Grip on wet grass is what this part is for. Design the tread for the driven wheels of an 11 kg robotic mower, which climbs slopes of 35 % and turns on the spot.

The wheel is moulded in glass-filled polypropylene. Its rim is 38 mm wide, 180 mm across in the middle and 0.7 mm less at both edges. The axle stands 100 mm above the ground. Each wheel carries 36 N, three times that at a kerb, and pushes 45 N in normal work and 90 N at peak. The tread mustn't creep round the rim or come off sideways. It sees sun, mud and sharp gravel, and shouldn't tear up the lawn. We need 40,000 a year.

A separate rubber ring could creep or roll off the nearly flat rim. I inject a thermoplastic elastomer straight onto the wheel, in a grade that bonds to polypropylene. The bond covers about 21,000 mm², so 90 N is nothing to it.

The base is 4 mm thick in the middle and ends at 94 mm radius. Lugs rise another 6 mm, to the 100 mm that the axle's height asks. There are two rows of 20, one on each half of the width, staggered by half a pitch. A fresh lug therefore meets the ground every 16 mm, which smooths the run.

Each lug is 10 mm wide where it leaves the base and 6 mm at its crest, so it bites but doesn't fold over. The crests drop by 3.5 mm towards the edges, which lets the wheel turn on the spot without digging in a shoulder. Everything falls away from the middle plane, so the mould opens there without slides.

The part in FreeCAD (millimetres):

```python
"""Tyre."""

import math
import FreeCAD as App
import Part
from FreeCAD import Vector

WHEEL_R = 100
WHEEL_W = 38
RIM_R, TYRE_R, LUGS, LUG_W = 90, 94, 20, 10
SPOKE_TURN = 120  # degrees; only sets where round the rim the lugs start

ORIGIN, Z = Vector(0, 0, 0), Vector(0, 0, 1)


def tan(degrees):
    return math.tan(math.radians(degrees))


def polygon(points):
    return Part.makePolygon(points + points[:1])


def turned(*profile):
    """A body of revolution about z, from (radius, z) corners."""
    return Part.Face(polygon([Vector(r, 0, z) for r, z in profile])).revolve(ORIGIN, Z, 360)


def spun(shape, count):
    return [shape.rotated(ORIGIN, Z, 360 * k / count) for k in range(count)]


half = WHEEL_W / 2
drop = half * tan(1)

# upper half of the tyre, with its row of lugs
band = turned((RIM_R, 0), (RIM_R - drop, half), (TYRE_R - 1.5, half), (TYRE_R - 0.4, half - 1.5), (TYRE_R, 0))
sections = [(0, WHEEL_R, LUG_W), (half - 5, WHEEL_R - 0.4, LUG_W - 0.6), (half - 0.5, WHEEL_R - 3.5, LUG_W - 1)]
lug = Part.makeLoft([polygon([
    Vector(RIM_R + 1, -w / 2 - 1, z),
    Vector(r, -w / 2 + 2, z),
    Vector(r, w / 2 - 2, z),
    Vector(RIM_R + 1, w / 2 + 1, z),
]) for z, r, w in sections], True, True)
upper = band.multiFuse(spun(lug, LUGS))

# two staggered rows of lugs
lower = upper.mirror(ORIGIN, Z).rotated(ORIGIN, Z, -SPOKE_TURN - 90 + 180 / LUGS)
upper = upper.rotated(ORIGIN, Z, -SPOKE_TURN - 90)

result = upper.fuse(lower).removeSplitter()
Part.show(result)
```
